Fitters complain of sore palms, so the handle of these pliers gets a soft cushion on its outer side. It lies in a recess of a polypropylene sleeve that we mould ourselves.

From the pivot, u runs along the handle and v outward. The recess floor's crest is at v = 13.6 for u = 42, 15.0 for 75, 14.1 for 87, 12.1 for 99 and 5.2 for 122, and it closes round at u = 128. The floor lies 6.8 mm either side of the middle plane, falling to 5.8 at u = 122; the hard surface beside the recess lies at 8.6, falling to 7.6. The border runs from u = 34 through (41, 9.5), (77, 12.7), (108, 6.6) and (122, 0.9). Two windows, about 2.8 × 5.7 mm, go through the floor at u = 72 and 104, down to the sleeve's bore, whose crest is there at v = 11.6 and 7.4; steel barbs up to 0.8 mm high later enter them from below.

The palm presses with 500 N, often greasy. Quantity: 200,000 a year.

A cushion that peels at its edge is worse than none, so I start with how it holds. It is a thermoplastic elastomer, of a grade that fuses to polypropylene, injected as a second shot while the sleeve is on its core. It also fills the two windows, and these plugs key it against the palm's push along the handle, and are soft enough to give way to the barbs.

On the faces it is 1.8 mm thick and ends at the recess's step, flush with the hard surface, so there is no thin edge to lift. At the crest the thickness follows the palm: 1.3 mm at u = 42, 2.8 mm around u = 87, between the ripples, where the hand presses most, and 1.4 mm at u = 122. It wraps the round end with 1.8 mm.

For greasy hands the crest has seven shallow ripples from u = 87 backwards, 4.1 mm apart and 0.3 mm deep. They are smooth hollows, which don't mark the palm and leave the mould easily.

CAD program (build123d, mm):

```python
"""Pad."""

from functools import cache
from math import radians, sqrt, tan
from build123d import *

HEAD_T = 11
HEAD_W, TIP_W = 28.5, 7
FACE, SIDE = HEAD_T / 2, HEAD_W / 2
TIP_X = -51.3
KNEE_X = -18.3
DISC_R = 12.3
ROOT_R = 0.5  # in the corners where jaw and neck spring from the disc, and in those of the windows
JAW_SHOULDER, NECK_SHOULDER = 21, 25  # degrees from the y axis; the shoulders meet when fully open
JAW_GAP = 0.2  # a hairline, so that the cutting edges meet first
GROOVES, GROOVE_X, GROOVE_PITCH, GROOVE_DEPTH = 12, -49.5, 0.9, 0.35
PIPE_X, PIPE_L = -32.2, 13.4
PIPE_TEETH = [(0, 2.6), (1.1, 3.5), (2.2, 2.4), (3.4, 3), (4.4, 1.8), (5.6, 2)]
HEEL_R = 0.4
LEAN = 10
HANDLE = Rot(0, 0, LEAN)
COLLAR_U = 13.2
NECK_X, NECK_Y, BEND_R = 11.5, 2.7, 10  # the neck's inner side begins here, and its back bends to run beside it
NECK_ANGLE, NECK_END = 16, 22  # under the collar both rise at this angle, and have run out at this x
FORGE_DRAFT, MOULD_DRAFT = 6, 1
BOW_U, BOW_V, BOW_R = 50, 8, 300  # crest and radius of the shank's arc
FLARE = [(COLLAR_U, -6.3, 7.9, 6.7, 1), (15.5, -5.45, 7.1, 6.05, 1), (18, -4.95, 6.45, 5.55, 1), (20.5, -4.8, 6.05, 5.35, 1),
         (23, -4.75, 5.8, 5.3, 1)]
SHANK = [FLARE[-1], (32, -4.65, 4.9, 5.15, 0.9), (42, -4.5, 4.55, 5, 0.82), (53, -4.2, 4.5, 4.95, 0.78),
         (64, -3.8, 4.5, 4.9, 0.75), (76, -3.3, 4.45, 4.8, 0.75), (88, -3, 4.4, 4.7, 0.75), (100, -2.9, 4.35, 4.55, 0.75),
         (111, -2.85, 4.25, 4.3, 0.75), (122, -2.8, 4.1, 3.9, 0.7)]
COLLAR = [(COLLAR_U, -0.5, 15.7, 7.8, 1), (15.6, -1.1, 15.3, 7.8, 0.97), (18.4, -2, 15, 7.8, 0.92)]
GUARD = [COLLAR[-1], (19.2, -2.3, 15.1, 7.85, 0.91), (19.9, -2.5, 15.6, 8.05, 0.9), (20.5, -2.7, 17.2, 8.4, 0.88),
         (20.7, -2.7, 19.8, 8.9, 0.86), (20.9, -2.8, 22.7, 9.4, 0.84), (21.6, -2.8, 24.5, 10, 0.82),
         (23.2, -2.9, 25.2, 10.3, 0.8), (24.8, -2.8, 24.4, 10, 0.8), (25.4, -2.8, 22.6, 9.6, 0.8),
         (25.6, -2.8, 19.8, 9.2, 0.8), (26.1, -2.7, 17.2, 8.9, 0.8), (27.2, -2.6, 15.5, 8.7, 0.8),
         (28.6, -2.5, 14.8, 8.6, 0.8), (30, -2.4, 14.7, 8.6, 0.8)]
PALM = [GUARD[-1], (35, -1.8, 14.7, 8.6, 0.79), (42, -1.1, 14.9, 8.6, 0.78), (52, -0.1, 15.7, 8.6, 0.76),
        (63, 1.2, 17, 8.6, 0.74), (75, 2.1, 17.7, 8.6, 0.72), (87, 1.2, 16.9, 8.6, 0.72), (99, -1.5, 14.6, 8.4, 0.72),
        (111, -5.1, 10.8, 8.1, 0.72), (122, -8.2, 6.6, 7.6, 0.7)]
SEAM_V = (PALM[0][1] + PALM[0][2]) / 2  # the mould's seam over collar and guard
GRIP_END, DROOP = 8, 0.22  # the round end's length, and its slope toward the other handle
SHANK_END, BORE_END = 3.5, 4.5  # the round ends of the shank and of the grip's bore
GRIP_FIT = 0.1  # the bore is so much smaller than the shank
BARB_U, WINDOW = (72, 104), (2.6, 5.5)  # barbs on the shank's back catch in windows of the grip, under the pad
PAD_T = [1.3, 1.3, 1.3, 1.6, 2.2, 2.7, 2.8, 2.5, 1.9, 1.4]  # at the palm's sections
PAD_SIDE = 1.8  # on its faces and end
PAD_NOSE = [(33.6, 16), (35.6, 11.8), (41, 9.5)]
PAD_BORDER = [PAD_NOSE[-1], (58, 11.4), (77, 12.7), (93, 11.1), (108, 6.6), (122, 0.9), (132, -3.3)]
RIPPLES, RIPPLE_U, RIPPLE_PITCH, RIPPLE_R, RIPPLE_DEPTH = 7, 87, 4.1, 4, 0.3


def arc(u):
    """The v of the shank's arc."""
    return BOW_V - BOW_R + sqrt(BOW_R**2 - (u - BOW_U) ** 2)


JAW_BACK = [(-SIDE * tan(radians(JAW_SHOULDER)), -SIDE), (KNEE_X, -SIDE), (TIP_X, -TIP_W / 2)]
RISE = (NECK_END - NECK_X) * tan(radians(NECK_ANGLE))
NECK = [(NECK_X, NECK_Y), (NECK_END, NECK_Y + RISE), (NECK_END, SIDE + RISE), (NECK_X, SIDE), (SIDE * tan(radians(NECK_SHOULDER)), SIDE)]


def section(u, inner, outer, half, full, seam=None, forged=False):
    """A full oval across the handle. It has draft from its middle plane if forged, else from the mould's seam."""
    seam = (inner + outer) / 2 if seam is None else seam
    side, top = (tan(radians(FORGE_DRAFT)), 0) if forged else (0, tan(radians(MOULD_DRAFT)))
    with BuildSketch(Plane.YZ.offset(u)) as oval:
        with BuildLine():
            for v, way in ((inner, -1), (outer, 1)):
                reach = full * (v - seam)
                for up in (1, -1):
                    Bezier((v, 0), (v - way * side * full * half, up * full * half),
                           (seam + reach, up * (half - top * abs(reach))), (seam, up * half))
        make_face()
    return oval.sketch


def dome(row, length):
    """The sections that close a handle behind its last one."""
    u, inner, outer, half, full = row
    rows = []
    for angle in range(0, 90, 14):
        size, along, _ = Vector(1, 0).rotate(Axis.Z, angle)
        v, wide = (inner + outer) / 2 - DROOP * length * along, size * (outer - inner) / 2
        rows.append((u + length * along, v - wide, v + wide, size * half, full))
    return rows


def bowed(rows, end, forged=False):
    """A bowed bar through its sections, with a round end."""
    with BuildPart() as bar:
        loft([section(*row, forged=forged) for row in rows])
        loft([section(*row, forged=forged) for row in dome(rows[-1], end)])
    return bar.part


def jaw_line():
    """The working side of a jaw from its tip to the disc: flat jaw, pipe grip, cutter."""
    y = -JAW_GAP / 2
    points = [(TIP_X, y)]
    for k in range(GROOVES):
        x = GROOVE_X + k * GROOVE_PITCH
        points += [(x - GROOVE_DEPTH, y), (x, y - GROOVE_DEPTH), (x + GROOVE_DEPTH, y)]
    points += [(PIPE_X - PIPE_L / 2, y), *((PIPE_X - along, -deep) for along, deep in PIPE_TEETH[:0:-1])]
    points += [*((PIPE_X + along, -deep) for along, deep in PIPE_TEETH), (PIPE_X + PIPE_L / 2, 0)]
    return points + [(-DISC_R, 0)]


def on_arc(rows, less=0, start=0):
    """The shank's sections in the handle's frame, smaller by less on every side."""
    return [(start + u, arc(start + u) + inner + less, arc(start + u) + outer - less, half - less, full)
            for u, inner, outer, half, full in rows]


@cache
def forged_shank(less=0, end=SHANK_END):
    with BuildPart() as part:
        loft([section(*row, forged=True) for row in on_arc(FLARE, less)])
        add(bowed(on_arc(SHANK, less), end, forged=True))
    return HANDLE * part.part


@cache
def head_plan():
    with BuildSketch() as plan:
        Polygon(*jaw_line(), (0, 0), *JAW_BACK, align=None)
        Polygon((0, 0), *NECK, align=None)
        Circle(DISC_R)
        fillet([v for v in plan.vertices() if abs(Vector(v).length - DISC_R) < 0.01 and abs(v.Y) > 1], ROOT_R)
        fillet(plan.vertices().sort_by_distance((-DISC_R, 0))[0], HEEL_R)
        fillet(plan.vertices().sort_by_distance((NECK_X, SIDE))[0], BEND_R)
    return plan.sketch


@cache
def shank(less=0, end=SHANK_END):
    """The head's faces and the neck's sides are cut on until they run out in the flare."""
    with BuildPart() as part:
        add(forged_shank(less, end))
        for plane in (Plane.XY, -Plane.XY):
            split(bisect_by=plane.offset(FACE), keep=Keep.BOTTOM)
        with BuildSketch():
            Rectangle(NECK_END, HEAD_W, align=Align.MIN)
            add(head_plan(), mode=Mode.SUBTRACT)
        extrude(amount=HEAD_T, both=True, mode=Mode.SUBTRACT)
    return part.part


@cache
def grip_outside():
    """Collar, guard and palm as the hand feels them, hard and soft plastic together; x is u and y is v."""
    with BuildPart() as part:
        loft([section(*row, SEAM_V) for row in COLLAR])
        loft([section(*row, SEAM_V) for row in GUARD])
        add(bowed(PALM, GRIP_END))
    return part.part


@cache
def pad_room():
    """All that lies beyond the pad's border and outside the hard core under it."""
    core = [(u, inner + t, outer - t, half - PAD_SIDE, full) for (u, inner, outer, half, full), t in zip(PALM, PAD_T)]
    with BuildPart() as room:
        with BuildSketch():
            with BuildLine():
                border = Spline(PAD_BORDER)
                Spline(PAD_NOSE, tangents=[(0.2, -1), border % 0])
                Polyline(PAD_BORDER[-1], (PAD_BORDER[-1][0], HEAD_W), (PAD_NOSE[0][0], HEAD_W), PAD_NOSE[0])
            make_face()
        extrude(amount=HEAD_T, both=True)
        add(bowed(core, GRIP_END - PAD_SIDE), mode=Mode.SUBTRACT)
    return room.part


@cache
def ripples():
    """A row of rolls that dip into the pad's crest."""
    crest = Spline([(u, outer) for u, _, outer, *_ in PALM])
    points = [crest.intersect(Axis((RIPPLE_U + k * RIPPLE_PITCH, 0, 0), (0, 1, 0)))[0].center() for k in range(RIPPLES)]
    with BuildPart() as rolls:
        with Locations([p + crest.tangent_at(p).rotate(Axis.Z, 90) * (RIPPLE_R - RIPPLE_DEPTH) for p in points]):
            Cylinder(RIPPLE_R, HEAD_T)
    return rolls.part


@cache
def bore():
    return HANDLE.inverse() * shank(GRIP_FIT / 2, BORE_END)


def windows():
    with BuildPart() as part:
        with BuildSketch(*(Plane((u, arc(u), 0), x_dir=(1, 0, 0), z_dir=(0, 1, 0)) for u in BARB_U)):
            RectangleRounded(*WINDOW, ROOT_R)
        extrude(amount=HEAD_T, taper=-MOULD_DRAFT)
    return part.part


@cache
def make_pad():
    """Moulded into the grip's recess, to which it fuses, and keyed into its windows."""
    with BuildPart() as part:
        add(grip_outside())
        add(pad_room() + windows(), mode=Mode.INTERSECT)
        for hollow in (ripples(), bore()):
            add(hollow, mode=Mode.SUBTRACT)
    return part.part


result = make_pad()
```
